A 100 kg weight stack slides up and down on two of these. Heights are from the inside of the tower's bottom member, on whose lower wall the part stands.

That wall has a 9 mm hole for a screw from below. The member's upper wall, 57 mm up, has a 19.5 mm hole. The stack's acetal bushes also have a 19.5 mm bore. Near the top, a 3 mm steel sheet with a 19.5 mm hole drops over the part; its underside is at 1,259 mm. The tower's top member starts at 1,342 mm.

Each stack plate, 31 mm tall with its bushes, is passed in over the top by hand and lowered, so leave at least 60 mm there. A sideways push of 100 N at mid-height shouldn't bow the part by more than 4 mm.

Sweat reaches it, and the bushes run on it all day. We need 800 a year.

Plastic bushes need a smooth, hard surface that doesn't rust. I choose ground C45 bar with hard chrome, 19 mm in diameter, which leaves 0.5 mm of play in the 19.5 mm bores.

Between the lower member's top and the retaining sheet the free span is about 1,202 mm. With I = 6,400 mm⁴, 100 N in the middle bows it 2.7 mm, within the 4 mm allowed.

Length is a compromise between grip at the top and room for the plates. At 1,277.5 mm the rod stands 15 mm above the retaining sheet and leaves 65 mm under the top member.

The foot is tapped M8, 25 mm deep, for the screw from below. The upper wall's hole then steadies the rod, so it needs no shoulder or weld and can be replaced.

Both ends have a 2 mm chamfer, which leads the bushes and the sheet on without scraping them. Everything else stays a plain cylinder, as grinding and plating prefer.

The part in CadQuery (millimetres):

```python
"""Guide rod."""

import cadquery as cq

WALL = 2.5
RAIL_Z = 60
CROSS_H = 60
TOP_CROSS_Z = 1405
ROD_D = 19
ROD_LEAD = 2
ROD_GAP = 65
ROD_Z = RAIL_Z - CROSS_H / 2 + WALL
ROD_L = TOP_CROSS_Z - CROSS_H / 2 - ROD_GAP - ROD_Z


def turned(profile):
    """A (radius, z) outline, revolved."""
    return cq.Workplane("XZ").polyline(profile).close().revolve(360, (0, 0, 0), (0, 1, 0))


def blind(d, depth, thread, thread_depth):
    """The room of a drilled hole from z = 0 downward, with its thread at the major diameter."""
    return turned([
        (0, 0),
        (thread / 2, 0),
        (thread / 2, -thread_depth),
        (d / 2, -thread_depth),
        (d / 2, -depth),
        (0, -depth - 0.3 * d),
    ])


result = (
    cq.Workplane("XY")
    .circle(ROD_D / 2)
    .extrude(ROD_L)
    .faces("<Z or >Z")
    .edges()
    .chamfer(ROD_LEAD)
    .cut(blind(8 - 1.2, 32, 8, 25).rotate((0, 0, 0), (1, 0, 0), 180))
)
```
